Please design the underside of a benchtop thermal cycler that weighs up to 12 kg and is carried by one person. Dimensions are in mm: x from the centre plane, y rearward, z above the bench.

- Four rubber feet, 41 across, lift it to z 10. Each has one 3.5 mm tapping screw, at (±108.5, -94) and (±108, 116).
- The steel chassis stands on it at z 22, with M3 nuts at (±104, -38) and (±90, 132). Between x -76 and 76 it is open below.
- The plastic shell above is 280 wide and runs from y -201 to 163. Its lower edge is at z 13.5 along the sides, climbs from y -64 to z 124 at y -120 and falls to z 112 at the nose. The two must stay in line there.
- A 120 mm fan at y 46, its guard at z 64, draws all its air from under the nose.

Mains parts lie above. Volume is 1,500 a year, and a mould this long must be straight-pull.

On average a foot carries 12 x 9.81 / 4 = 29 N, so air and alignment shape this part more than strength does. It is moulded in flame-retardant PC-ABS with 3 mm walls, and it widens upward so that it leaves a straight-pull mould.

Toward the nose the floor sweeps up into a chin, which leaves a free way for air above the bench. Thirty-six slots, about 4.4 mm wide, pierce the chin. They are cut vertically, in the direction of draw, and so need no slides.

The chassis rests on four bosses, 14 mm across at the top. Their screw heads are sunk from below and bear on 3 mm of plastic. Two keels, up to z 38, stiffen the bend between floor and chin, and lower ribs tie the front legs to the floor.

The shell would wander along such a long joint. Two side lips rise 5.5 mm above its edge on the inside, and three tabs do the same at the nose.

CAD program (CadQuery, mm):

```python
"""Base."""

import math
import cadquery as cq

WALL = 3
BASE_FORM = [(5, 139.5, 135, 162, -44, 94, -180, -198), (130, 141.5, 137, 163.5, -37, 99, -184, -201.5)]
BACK_R = 43
NOSE_R = 20
FLOOR = 10
SKIRT = [(-230, 112), (-172, 112), (-111, 127), (-64, FLOOR + 3.5), (200, FLOOR + 3.5)]  # lower edge of the shell
KNEE_Y, KNEE_Z, BOW = -150, 57, 500  # the chin under the nose
CHIN_RISE = 0.85
LEG_X, LEG_Y, FOOT_R = 108.5, -94, 20.5
FEET = [(s * x, y) for x, y in ((LEG_X, LEG_Y), (108, 116)) for s in (1, -1)]
KEEL_X, KEEL_TOP, LEG_RIBS, NOSE_CENTRE = 68, 38, (104, 122), 80  # ribs of the base
CHASSIS_Z = 22
BASE_SCREWS = [(s * x, y) for x, y in ((104, -38), (90, 132)) for s in (1, -1)]
UP = (0, 0, 1)


def tan(angle):
    return math.tan(math.radians(angle))


def outline(points, radii=()):
    """A polygon with the corners (index, radius) rounded."""
    s = cq.Sketch().polygon([*points, points[0]])
    for i, r in radii:
        s = s.reset().vertices(cq.selectors.NearestToPointSelector((*points[i], 0))).fillet(r)
    return s.reset()


def across(points, radii=(), half=220):
    """A side view (y, z), drawn out to both sides."""
    return cq.Workplane("YZ", origin=(-half, 0, 0)).placeSketch(outline(points, radii)).extrude(2 * half)


def turned(points, radii=()):
    """A half section (r, z), revolved."""
    return cq.Workplane("XZ").placeSketch(outline(points, radii)).revolve(360, (0, 0, 0), (0, 1, 0))


def drafted(x, y, size, r, z0, z1, draft=1):
    """A rounded block of this size at z0 that narrows toward z1."""
    less = abs(z1 - z0) * tan(draft)
    start = cq.Sketch().rect(*size).vertices().fillet(r).reset()
    end = cq.Sketch().rect(size[0] - 2 * less, size[1] - 2 * less).vertices().fillet(r).reset()
    return (
        cq.Workplane("XY", origin=(x, y, z0))
        .placeSketch(start, end.moved(cq.Location(cq.Vector(0, 0, z1 - z0))))
        .loft(ruled=True)
    )


def peg(x, y, d, z0, z1, draft=0.75):
    """A round boss or core pin, d across at z0, that narrows toward z1."""
    return turned([(0, z0), (d / 2, z0), (d / 2 - abs(z1 - z0) * tan(draft), z1), (0, z1)]).translate((x, y, 0))


def plan(z, half, rear_half, back, cheek, corner_x, corner_y, nose, inset=0):
    points = [cq.Vector(*p) for p in ((-half, cheek), (-rear_half, back), (rear_half, back), (half, cheek))]
    right, left = cq.Vector(corner_x, corner_y), cq.Vector(-corner_x, corner_y)
    wire = cq.Wire.assembleEdges([
        *(cq.Edge.makeLine(a, b) for a, b in zip(points, points[1:])),
        cq.Edge.makeTangentArc(points[3], cq.Vector(half - rear_half, cheek - back), right),
        cq.Edge.makeThreePointArc(right, cq.Vector(0, nose), left),
        cq.Edge.makeTangentArc(points[0], cq.Vector(rear_half - half, cheek - back), left),
    ])
    wire = wire.fillet2D(NOSE_R, [v for v in wire.Vertices() if v.Center().y < corner_y + 1])
    wire = wire.fillet2D(BACK_R, [v for v in wire.Vertices() if v.Center().y > back - 1])
    if inset:
        wire = wire.offset2D(-inset)[0]
    return wire.moved(cq.Location(cq.Vector(0, 0, z)))


def rim(part, faces):
    borders = [f.Edges() for f in faces]
    return [e for e in part.edges().vals() if sum(any(e.isSame(b) for b in border) for border in borders) == 1]


def under_skirt(gap=0):
    return across([(y - gap * (i in (2, 3)), z - gap) for i, (y, z) in enumerate(SKIRT)] + [(200, -60), (-230, -60)], [(1, 70), (2, 15)])


def chin(inset):
    """All that lies over the floor and the bowed chin."""
    section = [(BOW + 100, KNEE_Z + 100 * CHIN_RISE + inset * 1.31), (BOW, KNEE_Z + inset * 1.2), (BOW - 83, FLOOR + inset), (100, FLOOR + inset), (100, 150), (BOW + 100, 150)]
    return turned(section, [(1, 60 - inset), (2, 30 - inset)]).translate((0, KNEE_Y + BOW, 0))


def foot_front(edge):
    """True for the edges where the front of a foot runs into the chin."""
    points = [edge.positionAt(t) for t in (0, 0.5, 1)]
    return points[1].y < LEG_Y - 3 and all(
        p.z > FLOOR + 1 and abs(math.hypot(abs(p.x) - LEG_X, p.y - LEG_Y) - FOOT_R - 0.5) < 0.55 for p in points
    )


def base_body(inset=0):
    body = cq.Workplane(obj=cq.Solid.makeLoft([plan(*row, inset) for row in BASE_FORM])).intersect(chin(inset))
    under = [f for f in body.faces().vals() if f.normalAt().z < -0.5]
    body = body.newObject(rim(body, under)).fillet(7 - inset)

    corners = [(LEG_X - 20, LEG_Y - 3, 0), (LEG_X + 21, LEG_Y - 3, 0), (139, -52, 0), (LEG_X - 20, -52, 0)]
    leg_plan = cq.Wire.makePolygon([cq.Vector(*c) for c in corners], close=True)
    sections = [
        leg_plan.offset2D(-inset - 0.01 - less)[0].moved(cq.Location(cq.Vector(0, 0, z)))
        for z, less in ((5, 51 * tan(1)), (56, 0))
    ]
    leg = (
        cq.Workplane(obj=cq.Solid.makeLoft(sections, True))
        .intersect(across([(-110, 20 + inset), (-50, 10 + inset), (-50, 60), (-110, 60)]))
        .union(
            turned([(0, FLOOR + inset), (FOOT_R - inset, FLOOR + inset), (FOOT_R + 1 - inset, 56), (0, 56)])
            .translate((LEG_X, LEG_Y, 0))
        )
    )
    body = body.union(leg.union(leg.mirror("YZ")))
    if not inset:
        body = body.edges().filter(foot_front).fillet(5)
    return body


def base_open():
    """All that lies over the base's edge; the foot of the chin runs on inside the shell."""
    return (
        cq.Workplane("XY", origin=(0, -15, 100))
        .box(400, 420, 200)
        .cut(under_skirt(0.3))
        .cut(drafted(0, -55, (270.4, 44), 1, 5, 28))
    )


def base_ribs():
    """Keels and ribs carry the chin and the front legs; lips and tabs keep the shell in line"""
    inside = chin(WALL / 2)
    lips = [drafted(0, 0, (2, 130), 0.8, FLOOR + 2, FLOOR + 9).rotate((0, 0, 0), UP, s * 1.05).translate((s * 133.4, 30, 0)) for s in (1, -1)]
    tab = drafted(0, -190, (2.2, 24), 0.5, 85, 120, 0.6).intersect(across([(-199, 85), (-199, 111.7), (-197.5, 111.7), (-196.5, 118), (-193, 118), (-183, 85)]))
    tabs = [tab.rotate((0, NOSE_CENTRE, 0), (0, NOSE_CENTRE, 1), angle).intersect(inside) for angle in (-12, 0, 12)]
    keel = drafted(0, -5, (2.3, 218), 0.5, FLOOR, KEEL_TOP + 1, 0.6).intersect(across([(-120, 0), (-120, KEEL_TOP), (0, KEEL_TOP), (110, FLOOR + 7), (110, 0)]))
    under_chassis = across([(-110, FLOOR + 12.4), (-48, FLOOR + 2.4), (110, FLOOR + 2.4), (110, 30), (-110, 30)])
    return [*lips, *tabs, *(keel.translate((s * KEEL_X, 0, 0)).intersect(inside) for s in (1, -1)),
            *(drafted(s * x, 14, (2.2, 180), 0.8, FLOOR, CHASSIS_Z - 0.3).intersect(under_chassis) for x in LEG_RIBS for s in (1, -1)),
            *(peg(x, y, 15, FLOOR + 1.5, CHASSIS_Z, 2) for x, y in BASE_SCREWS),
            *(peg(x, y, 8, FLOOR + 1.5, CHASSIS_Z - 1) for x, y in FEET),
            *(drafted(0, y, (2 * LEG_RIBS[1], 2), 0.8, FLOOR + 2, FLOOR + 9) for y in (-22, 20, 62, 102))]


def base_cuts():
    cuts = []
    for row in range(8):
        out = 32 - 8.5 * row
        z = KNEE_Z + out * (CHIN_RISE if out > 0 else 0.57) + 2
        for x, length in (((-66, 39), (-22, 39), (22, 39), (66, 39)), ((-77, 17), (-44, 39), (0, 39), (44, 39), (77, 17)))[row % 2]:
            slot = drafted(0, -BOW - out, (length - 5 * (row > 3 and abs(x) > 60), 4.8), 1.7, z - 6, z + 6, 2)
            cuts.append(slot.rotate((0, 0, 0), UP, math.degrees(x / BOW)).translate((0, KNEE_Y + BOW, 0)))
    for x, y in BASE_SCREWS:
        cuts.append(turned([(0, FLOOR - 1), (4.6, FLOOR - 1), (4.3, CHASSIS_Z - 3), (1.75, CHASSIS_Z - 3), (1.7, CHASSIS_Z + 1), (0, CHASSIS_Z + 1)]).translate((x, y, 0)))
    return cuts + [peg(x, y, 3, FLOOR - 1, CHASSIS_Z) for x, y in FEET]


def together(parts):
    """Several parts on one stack."""
    return cq.Workplane("XY").newObject([shape for part in parts for shape in part.solids().vals()])


body = base_body()
room = base_body(WALL)
beyond = base_open()
ribs = together(base_ribs())
cuts = together(base_cuts())

result = body.cut(beyond).cut(room).union(ribs).cut(cuts)
```
